A belt turns the scrubbing roller of a floor robot through this shaft. Distances run outward from the roller's end face.

- Roller: a socket 15.5 mm deep, 20.2 mm across with flats 14.2 mm apart. It must slide on and off endways.
- Lip seal: for a 14 mm shaft, from 4 to 8 mm.
- Two ball bearings, 10 × 26 × 8 mm, side by side from 9 to 25 mm.
- Pulley: 10 mm bore, from 31 to 49 mm, with a spacer to the bearing; its M4 set screw is at 46 mm. The belt's middle is at 37 mm.
- Torque: 0.8 N m, at peak 2 N m, at up to 1,000 rpm. The belt then pulls sideways with about 150 N.
- Nothing may stand beyond 51 mm, where a cover is.
- The roller's side is always wet, with detergent.

Water reaches the roller's end of this shaft all the time, so it is stainless 303, turned from bar, with the flats milled afterwards.

The dog is 20 mm across with flats 14 mm apart and 15 mm long. That leaves 0.2 mm of play in the socket, so the roller slides on by hand. Outside it a full rim, 2 mm thick, bears on the roller's end face beside the flats.

Next comes a 14 mm collar up to 9 mm. The seal runs on it, and its shoulder sets the first bearing. The seal's lip must pass over the collar's outer edge from the 10 mm journal, and a sharp edge there can cut the lip and let water through to the bearings. So the collar has a smooth 30° lead-in from 12 to 14 mm across, 1.7 mm long: it ends at 7.3 mm, clear of the lip near the seal's middle at 6 mm, and leaves the bearing a 12 mm shoulder. From there a 10 mm journal goes through both bearings and the pulley and ends at 49 mm.

The belt pulls 16 mm outside the outer bearing's middle: 150 × 16 / (π × 10³ / 32) = 24 MPa of bending, and 2 N m adds 10 MPa of shear. Both are small for 303.

A flat 1 mm deep over the last 12 mm takes the set screw, so the pulley cannot slip or raise a burr in the bearings' way.

CAD program (FreeCAD, mm):

```python
"""Drive shaft."""

import FreeCAD as App
import Part
from FreeCAD import Vector

ROLLER_L = 350
DECK_Y = 200


def block(x0, x1, y0, y1, z0, z1):
    corner = Vector(min(x0, x1), min(y0, y1), min(z0, z1))
    return Part.makeBox(abs(x1 - x0), abs(y1 - y0), abs(z1 - z0), corner)


def turned(*corners):
    """Revolves corners (radius, distance along the axis) about the Z axis."""
    points = [Vector(radius, 0, z) for radius, z in corners]
    face = Part.Face(Part.makePolygon(points + points[:1]))
    return face.revolve(Vector(0, 0, 0), Vector(0, 0, 1), 360)


BEARING = (10, 26, 8)  # 6000: bore, outside, width
DOG_D, DOG_FLATS, DOG_L, DOG_RIM, COLLAR_D = 20, 14, 15, 2, 14
SEAL_LEAD = (12, 1.73)  # smooth 30 degree lead-in for the seal's lip: diameter at the bearing, and length


def dog_shaft(collar, journal):
    """z = 0 is the roller's end face; the two flats drive its socket."""
    r, neck, seat, end = DOG_D / 2, COLLAR_D / 2, BEARING[0] / 2, collar + journal
    shaft = turned(
        (0, -DOG_L),
        (r - 1, -DOG_L),
        (r, 1 - DOG_L),
        (r, DOG_RIM),
        (neck, DOG_RIM),
        (neck, collar - SEAL_LEAD[1]),
        (SEAL_LEAD[0] / 2, collar),
        (seat, collar),
        (seat, end - 0.5),
        (seat - 0.5, end),
        (0, end),
    )
    for s in (1, -1):
        shaft = shaft.cut(block(s * DOG_FLATS / 2, s * DOG_D, -DOG_D, DOG_D, -DOG_L, 0))
    return shaft


DRIVE_COLLAR, DRIVE_JOURNAL, DRIVE_FLAT = DECK_Y - 16 - ROLLER_L / 2, 40, 12

end = DRIVE_COLLAR + DRIVE_JOURNAL
shaft = dog_shaft(DRIVE_COLLAR, DRIVE_JOURNAL)
shaft = shaft.cut(block(4, 6, -5, 5, end - DRIVE_FLAT, end))  # for the pulley's set screw

result = shaft
Part.show(result)
```
